Behind a rotor's magnets a ring has to close their magnetic circuit and hold them true in an aluminium rim.

- Axial datum: the magnets' middle, z = 0.
- Magnets: 20 arcs, 30 long, 12 wide and 2.5 thick, bonded edge to edge. Their backs lie on a radius of 40.98. One pole sends 0.38 mWb (1.06 T over 12 x 30 mm), half to each neighbour.
- Rim: bore 88.00, with a shoulder at z = -14.3 that narrows to 86.0. Ahead of the bore is a land of 88.40.
- Side covers begin at z = 16 and -16.
- The stator inside is 76 across.
- Torque: 9 N m. Temperature: up to 80 C, where the rim has grown 0.05 more across than steel does.
- Quantity: 10,000 a year.

The ring must carry flux, so it is low-carbon steel, S235, turned from seamless tube. The wall is 3.05 mm: 0.19 mWb over 3.05 x 30 mm is 2.1 T, so the steel saturates where two poles meet. That strip is about 3 mm wide. Even at 40 kA/m it takes 120 A, under 3% of the 4900 A that two magnets drive (2 x 2.5 mm x 980 kA/m), so the wall is thick enough. Zinc plating keeps rust away from the bond.

The outside is 88.09, a press fit of 0.09 in the rim, of which 0.04 is left at 80 C. A lead-in starts it straight. Seat and bore are cut in one chucking, so the magnets run true to the rim.

At the rear the outside steps down to 85.6. The step stops on the rim's shoulder, while the narrow end passes inside it and reaches z = -15.8.

The bore is 82.0, which leaves 0.02 for glue behind the magnets. A lip, 0.8 high and 0.8 thick, stands at z = -15. Each magnet is pushed down on it, so all 20 line up without a fixture. The front edge of the bore is chamfered to let them in.

CAD program (FreeCAD, mm):

```python
"""Magnet ring."""

import FreeCAD as App
import Part
from FreeCAD import Vector

RIM_BORE_R = 44
RIM_STOP_Z = -14.3
RIM_LAND_Z = 15.8
LEAD = 0.5
RING_R = RIM_BORE_R + 0.045  # 0.09 tight: 7 kN press it in cold, and 0.04 is left at 80 C
RING_BORE_R, RING_LIP_R, RING_REBATE_R, RING_FRONT, RING_REAR, PRESS_LEAD = 41, 40.2, 42.8, 15.5, -RIM_LAND_Z, (0.3, 1)
STACK_HALF = 15


def turned(points):
    """A profile (r, z), revolved about Z."""
    corners = [Vector(r, 0, z) for r, z in points]
    profile = Part.Face(Part.makePolygon(corners + corners[:1]))
    return profile.revolve(Vector(0, 0, 0), Vector(0, 0, 1), 360)


def ring_outside():
    """From the magnet ring's rear end: the rebate that stops on the rim's shoulder, and the lead-in."""
    lead_r, lead_l = PRESS_LEAD
    return [(RING_REBATE_R, RING_REAR), (RING_REBATE_R, RIM_STOP_Z), (RING_R - lead_r, RIM_STOP_Z), (RING_R, RIM_STOP_Z + lead_l)]


def ring_bore():
    """From the magnet ring's front end: the magnets' seat, and the lip that they stand on."""
    return [(RING_BORE_R + LEAD, RING_FRONT), (RING_BORE_R, RING_FRONT - LEAD), (RING_BORE_R, -STACK_HALF), (RING_LIP_R, -STACK_HALF)]


def make_magnet_ring():
    """The magnets' back iron."""
    return turned([*ring_outside(), (RING_R, RING_FRONT), *ring_bore(), (RING_LIP_R, RING_REAR)])


result = make_magnet_ring()
Part.show(result)
```
